Beside the left calf of an exoskeleton's wearer, toward its back, a crank drives a rod down to the heel. The trouser leg must not get caught in it. Five guards a year are needed.

Datum: ankle axis, X up the shank, Y backward, Z inward from the strut's inner face, toward the calf.

1. The strut has M3 threads at (162, 25) and (208, 25).
2. The crank turns about (185, 42), with its pin at radius 33.
3. The rod's eye on that pin is 18 mm across and lies at Z 14 to 20; the pin's screw head reaches Z 23.8. Over the whole travel, the eye stays between X 148.9 and 223.3 and reaches back to Y 84.
4. The rod runs down toward the ankle and swings a little.
5. The calf is close by: keep the guard shallow and smooth, with nothing that cloth can hook on.
6. In front of the guard, the shank's bar lies on the strut's inner face: it reaches back to Y 16 and up to Z 8. With the shank set to its shortest, the lower end of the rail that holds the bar stands at X 223, and reaches back to Y 20 and up to Z 4; its corner there is rounded by 1 mm.

The guard is a shallow tub over the crank, open toward the strut. It covers X 148 to 226 and Y 18 to 87 and is 28 mm deep. With 1.5 mm walls it clears the rod's eye by 1.2 mm at the top and 1.5 mm at the back, and the screw head by 2.7 mm. These gaps are small on purpose, since every millimetre stands toward the calf.

At the lower end the eye comes as far as the wall itself. The opening for the rod is therefore wide enough for the eye too: 38 mm across, and up to Z 24.

The edge toward the calf is rounded by 6 mm and the upright corners by 10 mm, so cloth slides over them. The upper front corner needs its 10 mm for the rail too: it clears the rail's end by 1 mm, where a square corner would strike it. The front wall clears the bar by 2 mm. Both screws stand in wells, with their heads near the strut and out of the cloth's way.

It is printed in PA12. The material is tough enough for knocks, and the wells and thin walls need no mould at five a year.

CAD program (CadQuery, mm):

```python
"""Crank guard left."""

import cadquery as cq

LUG_T = 3.6
WELL_D = 10
WELL_BORE = 6.6
HOUSING_WALL = 1.5
CRANK_CENTRE = (185, -42)
CRANK_Z = (-11, -1)
CRANK_BOSS = 2
BALL_W = 8
GUARD_HOLES = [(162, -25), (208, -25)]
CRANK_GUARD_X, CRANK_GUARD_Y, CRANK_GUARD_R, CRANK_GUARD_DEEP = (148, 226), (-87, -18), 10, 28
CLEAR = {2.5: 2.9, 3: 3.4, 4: 4.5, 5: 5.5}
ROD_Z = CRANK_Z[0] - CRANK_BOSS - BALL_W / 2


def rounds(diameter, z0, z1, at):
    """Round bosses, or holes, between two heights."""
    return cq.Workplane("XY", origin=(0, 0, z0)).pushPoints(at).circle(diameter / 2).extrude(z1 - z0)


def oblong(x, y, z0, z1, radius, plane="XY"):
    """A block with rounded corners between two heights over a plane."""
    return (
        cq.Workplane(plane)
        .workplane(offset=z0)
        .center(sum(x) / 2, sum(y) / 2)
        .rect(x[1] - x[0], y[1] - y[0])
        .extrude(z1 - z0)
        .edges("|" + {"XY": "Z", "YZ": "X"}[plane])
        .fillet(radius)
    )


def tub(x, y, radius, floor, top, edge, inset=0):
    """The body of a cover with a flat top. With inset, the room inside."""
    return (
        oblong(
            (x[0] + inset, x[1] - inset),
            (y[0] + inset, y[1] - inset),
            floor - inset,
            top - inset,
            radius - inset,
        )
        .faces(">Z")
        .edges()
        .fillet(edge - inset)
    )


def shell_with_wells(body, room, at, floor):
    """A hollow cover that is held by M3 screws at the foot of wells; floor is the height of the face that they stand on."""
    hollow = room.cut(rounds(WELL_D, floor, 120, at))
    return (
        body.cut(hollow)
        .cut(rounds(WELL_BORE, floor + LUG_T, 120, at))
        .cut(rounds(CLEAR[3], floor, floor + LUG_T, at))
    )


def make_crank_guard_left():  # keeps the trouser leg from the crank; Z runs inward
    body, room = [
        tub(CRANK_GUARD_X, CRANK_GUARD_Y, CRANK_GUARD_R, 0, CRANK_GUARD_DEEP, 6, inset)
        for inset in (0, HOUSING_WALL)
    ]
    rod_exit = oblong(
        (CRANK_GUARD_Y[0] + 3, CRANK_CENTRE[1] - 4),
        (-5, 7 - ROD_Z),
        CRANK_GUARD_X[0] - 1,
        CRANK_GUARD_X[0] + CRANK_GUARD_R,
        3,
        "YZ",
    )
    guard = shell_with_wells(body, room, GUARD_HOLES, 0).cut(rod_exit)  # the rod leaves here
    return guard.mirror("XZ")


result = make_crank_guard_left()
```
